In a tool-free terminal, two wires side by side must each be clamped, whatever the other's size, from 0.5 mm² to 2.5 mm² solid, and hold against a 50 N pull. The spring works in a brass C-frame 7.8 mm wide. From the frame's front edge and floor, the roof is at z 20.5, the back at y 17.7, and a 2 mm rivet comes through the floor at y 9.7. Wires enter toward the back, under the roof, 2.3 mm either side of the middle; their collars stop at y 9.2. To release them, a round bar 2 mm thick and 5.6 mm long moves from (y 6.1, z 14.2) to (8.4, 13.2) on a stem 1.8 mm wide that comes down between the wires. 40,000 are made a year.

Two wires of different thickness need two independent tongues, so the strip is slit from its tips, round the loop and into the foot. Only the riveted foot is shared.

The material is stainless spring strip, 0.6 mm thick, with a proof stress of at least 1350 MPa, stamped and bent across the grain. The loop's inside radius is 3 mm, five thicknesses, and it adds bending length in front of the tongue.

In the frame, each tongue rises at 52° and meets the roof at y 12.2, 3 mm behind the collar's stop, where the wire is surely bare. It leans the way the wire goes in: a solid wire pushes it aside, while a pull wedges it tighter. The tips are left sharp to bite, since friction alone won't hold 50 N; that needs a pull test.

Free, the tongues stand at 57°, so that the roof holds them back by 5°. If they only touched the roof, a 0.5 mm² wire, 0.8 mm thick, would bend them by only about 5°; the preload about doubles the force on it. The free tips stand 0.7 mm higher than the roof's underside, so the tongues must be held down while the spring is slid into the frame.

The slit is 0.8 mm wide and opens to 2.4 mm over the upper 11.5 mm, to clear the stem.

CAD program (FreeCAD, mm):

```python
"""Clamp spring. Two tongues, each on its own loop, that share only the riveted foot.

The brass frame's front edge is at y = 4.3 and its floor at z = 9.
The tongues are drawn free, 5 degrees steeper than they stand under the roof.
"""

import FreeCAD as App
import Part
from FreeCAD import Vector

PLAY = 0.2
CHAMBER_BACK = 22.8
BUS_T, BUS_R, BUS_W, BUS_FRONT, BUS_BACK = 0.8, 0.8, 7.8, 4.3, CHAMBER_BACK  # half-hard strip
BUS_FLOOR = 9
BUS_ROOF = 29.5
RIVET_Y = 14
RIVET_HOLE = 2.1
SPRING_T = 0.6
SPRING_R = 3
SPRING_W = BUS_W
TONGUE_ANGLE, PRELOAD = 52, 5  # the angle under the roof, and how much steeper the free tongues are
SLIT, SLIT_Y, STEM_GAP, STEM_GAP_L = 0.8, 10.5, 2.4, 11.5  # the slit runs round the loop, and widens for the tab's stem
LOOP_R = SPRING_R + SPRING_T
LOOP = Vector(0, BUS_FRONT + LOOP_R, BUS_FLOOR + LOOP_R)
HELD = App.Rotation(Vector(1, 0, 0), TONGUE_ANGLE)  # under the roof, where the tongue's length is set
TILT = App.Rotation(Vector(1, 0, 0), TONGUE_ANGLE + PRELOAD)  # free, as drawn
ALONG, ACROSS = TILT.multVec(Vector(0, 1, 0)), TILT.multVec(Vector(0, 0, 1))
TONGUE_ROOT = LOOP + ACROSS * LOOP_R
TONGUE_L = (BUS_ROOF - LOOP.z - HELD.multVec(Vector(0, 0, LOOP_R)).z) / HELD.multVec(Vector(0, 1, 0)).z
TONGUE_TIP = TONGUE_ROOT + ALONG * TONGUE_L
BUS_CORNER = BUS_BACK - BUS_T - BUS_R
SPRING_HEEL = BUS_CORNER - PLAY


def slot(length, width, height):
    """Slot along y, centred on the origin and standing on z = 0."""
    r = width / 2
    y = length / 2 - r
    outline = [
        Part.LineSegment(Vector(r, -y, 0), Vector(r, y, 0)),
        Part.Arc(Vector(r, y, 0), Vector(0, y + r, 0), Vector(-r, y, 0)),
        Part.LineSegment(Vector(-r, y, 0), Vector(-r, -y, 0)),
        Part.Arc(Vector(-r, -y, 0), Vector(0, -y - r, 0), Vector(r, -y, 0)),
    ]
    return Part.Face(Part.Wire([g.toShape() for g in outline])).extrude(Vector(0, 0, height))


# side view of the bent strip, from the heel round the loop to the tip and back
heel_low = Vector(0, SPRING_HEEL, BUS_FLOOR)
heel_top = Vector(0, SPRING_HEEL, BUS_FLOOR + SPRING_T)
loop_low = LOOP - Vector(0, 0, LOOP_R)
loop_top = LOOP - Vector(0, 0, SPRING_R)
inner_root = LOOP + ACROSS * SPRING_R
inner_tip = TONGUE_TIP - ACROSS * SPRING_T
profile = [
    Part.LineSegment(heel_low, loop_low),
    Part.Arc(loop_low, LOOP - Vector(0, LOOP_R, 0), TONGUE_ROOT),
    Part.LineSegment(TONGUE_ROOT, TONGUE_TIP),
    Part.LineSegment(TONGUE_TIP, inner_tip),
    Part.LineSegment(inner_tip, inner_root),
    Part.Arc(inner_root, LOOP - Vector(0, SPRING_R, 0), loop_top),
    Part.LineSegment(loop_top, heel_top),
    Part.LineSegment(heel_top, heel_low),
]
side = Part.Face(Part.Wire([g.toShape() for g in profile]))
side.translate(Vector(-SPRING_W / 2, 0, 0))
spring = side.extrude(Vector(SPRING_W, 0, 0))

tip = TONGUE_TIP - ACROSS * (SPRING_T / 2)
stem_gap = slot(2 * STEM_GAP_L, STEM_GAP, 2 * SPRING_T)
stem_gap.Placement = App.Placement(tip - ACROSS * SPRING_T, TILT)
spring = spring.cut(stem_gap)
spring = spring.cut(slot(2 * SLIT_Y, SLIT, BUS_ROOF))
spring = spring.cut(Part.makeCylinder(RIVET_HOLE / 2, SPRING_T, Vector(0, RIVET_Y, BUS_FLOOR)))

result = spring
Part.show(result)
```
